A trainer quadcopter needs a propeller that turns anticlockwise seen from above, and pupils will break many. Fitted need is 1,000 a year, with spares on top.

Take the hub's underside as z = 0. It sits on a flat face 11.5 mm across. A 5 mm stud rises to z 12.5, with M5 thread from z 6.1 up, and the nut that clamps the hub has an 8.6 mm face and needs at least 5 mm of that thread. At the height of the blades, fixed parts of the craft stand just outside a radius of 80 mm from the axis, and the next rotor's axis is 191 mm away.

The motor gives 0.05 N m at about 17,500 rpm, where we want at least 4 N of thrust; top speed is 18,100 rpm. It strikes grass, and it must run with little vibration.

Thin twisted blades, wanted by the thousand and broken often, call for injection moulding. Nylon with 30% glass is stiff enough to hold the blade angle. At 18,100 rpm a blade of about 1.6 g, centred 35 mm out, pulls with some 200 N. Over about 17 mm² at the hub that is 12 MPa; thrust bending comes on top, so a spin test is needed.

Two blades reach a radius of 75.7 mm, inside the 80 mm limit. The angle falls from 23° near the hub to 9° at the tip, about 3 inches of pitch over the outer half. Thickness falls from 2.4 to 1.1 mm. The trailing edge is 0.3 mm, and the section ahead of it stays full so that the melt reaches it.

The hub is 13.5 mm across and 7 mm high, which leaves 5.5 mm of stud for the nut. A ring 4 mm deep is cored out from below to avoid a thick lump. Hub and core have 1° of draft. The bore is reamed to 5.03 mm, which also removes a central gate.

CAD program (build123d, mm):

```python
"""Propeller CCW. The underside of its hub is z = 0."""

from math import radians, tan
from build123d import *

HUB_D, HUB_H, HUB_BORE, HUB_EDGE, DRAFT = 13.5, 7, 5.03, 0.5, 1  # the bore is reamed, which also takes out the gate
HUB_CORE = (8.2, 10.8, 4)  # ring cored out from below
TRAILING_EDGE = 0.3  # ahead of it the section is kept full, so that the melt reaches it
BLADE_BACK = [(0.03, 0.32), (0.12, 0.6), (0.33, 0.76), (0.6, 0.68), (0.85, 0.48)]  # share of the chord, and height over it as a share of the thickness
BLADE_FACE = [(0.03, -0.21), (0.12, -0.24), (0.33, -0.24), (0.6, -0.24), (0.85, -0.24)]
BLADE = [  # radius, leading edge, trailing edge, blade angle, thickness, height of the leading edge
    (3.5, 3.4, -3.4, 24, 2.6, 5), (9, 5.2, -5.2, 23, 2.4, 5.4), (15, 5.9, -7.3, 21.5, 2.1, 5.7), (22, 6.3, -9.2, 19.5, 1.9, 5.9), (29, 6.5, -9.9, 18.5, 1.8, 5.9),
    (39, 6.7, -9.2, 16.5, 1.6, 5.6), (51, 6.7, -7.4, 13.5, 1.4, 4.9), (62, 6.2, -5, 11, 1.3, 4.1), (69, 5.4, -3.2, 10, 1.2, 3.6), (73.3, 4, -2, 9.5, 1.15, 3.2),
    (75.7, 1.6, -0.9, 9, 1.1, 2.8),
]


def cut(faces, low, high):
    """Takes the faces out of the part that is being built, between two heights."""
    extrude([Pos(0, 0, low) * face for face in faces], high - low, dir=(0, 0, 1), mode=Mode.SUBTRACT)


def discs(points, diameter):
    return [Pos(at) * Face(Wire.make_circle(diameter / 2)) for at in points]


def turned(profile):
    """Adds the solid that a half section (radius, z) sweeps about z."""
    revolve(Face(Wire.make_polygon([(r, 0, z) for r, z in profile])), Axis.Z)


def chord(station):
    """The middles of a blade section's leading and trailing edge."""
    radius, nose, tail, angle, _, height = station
    return Vector(radius, nose, height), Vector(radius, tail, height - (nose - tail) * tan(radians(angle)))


def aerofoil(station):
    """A flat-bottomed section, thickest at a third of its chord, with a round nose and a thin trailing edge."""
    (nose, tail), up = chord(station), Vector(0, 0, 1)
    back, face = ([nose + (tail - nose) * share + up * station[4] * rise for share, rise in side] for side in (BLADE_BACK, BLADE_FACE))
    ends = [tail + up * side * TRAILING_EDGE / 2 for side in (1, -1)]
    steps = [share**0.5 for share, _ in BLADE_BACK] + [1]
    skin = Edge.make_spline([ends[0], *back[::-1], nose, *face, ends[1]], parameters=[-step for step in steps[::-1]] + [0] + steps)
    return Face(Wire([skin, Edge.make_line(ends[1], ends[0])]))


bored = True

rim, lean = HUB_D / 2, tan(radians(DRAFT))
end, (core_in, core_out, core_h) = rim - lean * HUB_H / 2, HUB_CORE
with BuildPart() as blade:
    loft([aerofoil(station) for station in BLADE])
with BuildPart() as propeller:
    turned([(0, 0), (end - HUB_EDGE / 2, 0), (end, HUB_EDGE / 2), (rim, HUB_H / 2), (end, HUB_H - HUB_EDGE), (end - HUB_EDGE, HUB_H), (0, HUB_H)])
    with PolarLocations(0, 2):
        add(blade.part)
    with BuildPart(mode=Mode.SUBTRACT):
        turned([(core_in / 2, 0), (core_out / 2, 0), (core_out / 2 - lean * core_h, core_h), (core_in / 2 + lean * core_h, core_h)])
    if bored:
        cut(discs([(0, 0)], HUB_BORE), 0, HUB_H)

result = propeller.part
```
